Closing the rear of a small air cylinder, this part sits in a 14 mm bore between a step and a 14 × 1 mm bore circlip whose front face is 2.7 mm behind the step; the body's rear face is 4.6 mm behind the step, and nothing may stand beyond it. It seals with a 12 × 1 mm O-ring at up to 7 bar, and carries a nitrile pad, 6 mm across and 1.5 mm thick, that stops the piston 0.2 mm in front of the step. A fitter must be able to draw it out to change the piston seal. Yearly need: 1,000.

At 7 bar the air pushes the cap onto the circlip with 0.7 × 154 = 108 N. Aluminium 6061-T6, turned from bar and anodised, is ample: a plain disc of 1.4 mm, the thinnest floor here, would see about 20 MPa.

The rim is 13.92 mm across and 2.6 mm thick, which leaves 0.1 mm of end play for the circlip to spring in. A 1.4 mm groove in the middle of the rim squeezes the O-ring by a fifth, with 0.6 mm lands on both sides.

The pad presses into a 5.8 mm recess 1.2 mm deep and stands 0.3 mm proud, so the piston meets rubber before metal. At the back a knob, 5 mm across and 1.6 mm high, gives pliers a hold against the seal's friction. It ends 0.3 mm inside the body's rear face.

The part in FreeCAD (millimetres):

```python
"""Cap."""

import FreeCAD as App
import Part
from FreeCAD import Vector

LEAD_IN = 0.3
THIN_GROOVE = 1.4
CAP_D, CAP_T = 14, 2.6
PAD_SEAT_D = 5.8
PAD_SEAT_DEPTH = 1.2
CAP_PLAY, CAP_GROOVE_D, KNOB_D, KNOB_H = 0.08, 12.4, 5, 1.6

rim, land, seat = (CAP_D - CAP_PLAY) / 2, (CAP_T - THIN_GROOVE) / 2, PAD_SEAT_D / 2
points = [(0, PAD_SEAT_DEPTH), (seat, PAD_SEAT_DEPTH), (seat, LEAD_IN), (seat + LEAD_IN, 0),
          (rim - LEAD_IN, 0), (rim, LEAD_IN), (rim, land), (CAP_GROOVE_D / 2, land), (CAP_GROOVE_D / 2, CAP_T - land),
          (rim, CAP_T - land), (rim, CAP_T), (KNOB_D / 2, CAP_T), (KNOB_D / 2, CAP_T + KNOB_H - LEAD_IN),
          (KNOB_D / 2 - LEAD_IN, CAP_T + KNOB_H), (0, CAP_T + KNOB_H)]
profile = Part.Face(Part.makePolygon([Vector(x, 0, z) for x, z in points + points[:1]]))
cap = profile.revolve(Vector(0, 0, 0), Vector(0, 0, 1), 360)

result = cap
Part.show(result)
```
